- Holds down the propeller's bearing in a toy ball's core, and carries the top end of its light strip. The core spins at 2,600 rpm.
- Datum: core axis, z 0 at the ball's seam.
- Axle: 1.5 mm, with flats 1.25 mm apart facing ±y from z 28.5 to 36, and 1.2 mm above. The sleeve goes on from the top and must not turn.
- Eyelet head: 3.2 mm across, top at z 13.05. It pushes up with 0.35 N of lift, and harder when the ball falls 1.5 m onto its upper pole.
- Propeller: sweeps radius 35.5 mm up to z 12.3.
- Cage boss above: on the axis, at most 3.5 mm across, face at z 36.7; its webs start at z 42. The core may rise 0.35 mm.
- Light strip: 4 x 0.25 mm, arriving from +x. Its last 8.6 mm lie flat at z 35.8, from x 14 to 5.4, with a hole at x 7.8 for a 1.4 x 3.5 mm screw.
- Yearly need: 300,000.

One PP moulding does both jobs: a slim tube that stands on the eyelet's head, and an arm at its top, well above the propeller.

The tube grips the axle only from z 29.5 up, in a seat 0.04 mm tight with two flats that clock the arm. Below that the bore is wider, so pressing it home takes little force. That grip alone resists the lift and the jolt of a fall, so its pull-off force has to be tested. The top ends at z 36.0, which leaves 0.35 mm to the cage's boss when the core has risen fully.

The arm reaches 14 mm from the axis and is 5.8 mm wide and 1.0 mm thick. A 3 mm boss under it gives the screw its thread. At the arm's end a bridge spans the strip 0.45 mm above the arm's top face, which leaves 0.2 mm over the strip, so the spinning strip cannot peel up from the screw. A window in the arm lets the mould form the bridge's underside without a slide.

CAD program (OpenSCAD, mm):

```openscad
// Sleeve. Pressed home on the eyelet's head, and clocked by the axle's flats.

$fn = 96;
eps = 0.01;

DRAFT = 1.0;
BORE_DRAFT = 0.7;
SHORT_SCREW_L = 3.5;
PILOT_D = 1.1;
BOSS_D = 3.0;
WALL = 0.8;
AXLE_D = 1.5;
AXLE_FLATS = 1.25;
THRUST_Z = 5.1;
SHIM_T = 0.2;
GEAR_Z = THRUST_Z + SHIM_T;
EYELET_L = 7.5;
EYELET_T = 0.25;
EYELET_TOP = GEAR_Z + EYELET_L;
SLEEVE_D = 3.6;
SLEEVE_TOP = 36.0;
SLEEVE_BORE = 2.1;
SLEEVE_SEAT_Z = 29.5;
SLEEVE_GRIP = 0.04;
SLEEVE_Z = EYELET_TOP + EYELET_T;
ARM_L = 14.0;
ARM_W = 5.8;
ARM_TOP = 35.8;
ARM_T = 1.0;
ARM_SCREW = 7.8;
CHEEK_L = 4.5;
CHEEK_H = 1.2;
BRIDGE_L = 2.5;
BRIDGE_GAP = 0.45;
STRIP_END = 5.4;

function slope(angle) = tan(angle);

// A boss or cored hole: d across at z0, narrowing toward z1.
module taper_pin(d, z0, z1, draft = BORE_DRAFT) {
    far = d - 2 * abs(z1 - z0) * slope(draft);
    translate([0, 0, min(z0, z1)])
        cylinder(h = abs(z1 - z0), d1 = z1 > z0 ? d : far, d2 = z1 > z0 ? far : d);
}

// A rib along x, full size at z0 and narrowing toward z1.
module tapered_block(x0, x1, width, z0, z1, draft = DRAFT) {
    less = (z1 - z0) * slope(draft);
    length = x1 - x0;
    translate([(x0 + x1) / 2, 0, z0])
        linear_extrude(height = z1 - z0, scale = [1 - 2 * less / length, 1 - 2 * less / width])
            square([length, width], center = true);
}

// A stem or its seat: round, with two flats that carry the torque.
module two_flats(d, flats, z0, z1) {
    translate([0, 0, z0])
        linear_extrude(height = z1 - z0)
            intersection() {
                circle(d = d);
                square([d + 1, flats], center = true);
            }
}

// The gap in the arm, through which the mould forms the underside of the bridge.
module bridge_window() {
    tapered_block(ARM_L - BRIDGE_L - 0.2, ARM_L + 1, ARM_W - 2 * WALL + 0.06,
                  ARM_TOP - ARM_T - 0.5, ARM_TOP + BRIDGE_GAP);
}

// The two cheeks and the bridge that joins them, seen from above.
module cheeks_and_bridge() {
    for (side = [-1, 1])
        translate([ARM_L - CHEEK_L / 2, side * (ARM_W - WALL) / 2])
            square([CHEEK_L, WALL], center = true);
    translate([ARM_L - BRIDGE_L / 2, 0])
        square([BRIDGE_L, ARM_W], center = true);
}

under = ARM_TOP - ARM_T;
top_d = SLEEVE_D + 2 * (ARM_TOP - SLEEVE_Z) * slope(BORE_DRAFT);

difference() {
    union() {
        taper_pin(top_d, ARM_TOP, SLEEVE_Z);
        taper_pin(top_d - 0.4, under, SLEEVE_TOP, draft = 0);
        translate([0, 0, under]) {
            linear_extrude(height = ARM_T)
                polygon([
                    [0, -1.6], [STRIP_END, -ARM_W / 2], [ARM_L, -ARM_W / 2],
                    [ARM_L, ARM_W / 2], [STRIP_END, ARM_W / 2], [0, 1.6]
                ]);
            linear_extrude(height = ARM_T + CHEEK_H)
                cheeks_and_bridge();
        }
        translate([ARM_SCREW, 0, 0])
            taper_pin(BOSS_D, under + ARM_T / 2, ARM_TOP - SHORT_SCREW_L - 0.2, draft = 0);
    }
    taper_pin(SLEEVE_BORE + 2 * eps * slope(BORE_DRAFT), SLEEVE_Z - eps, SLEEVE_SEAT_Z);
    two_flats(AXLE_D - SLEEVE_GRIP, AXLE_FLATS - SLEEVE_GRIP, SLEEVE_SEAT_Z - 1, SLEEVE_TOP + 1);
    translate([ARM_SCREW, 0, 0])
        taper_pin(PILOT_D, ARM_TOP + 1, under - SHORT_SCREW_L, draft = 0);
    bridge_window();
}
```
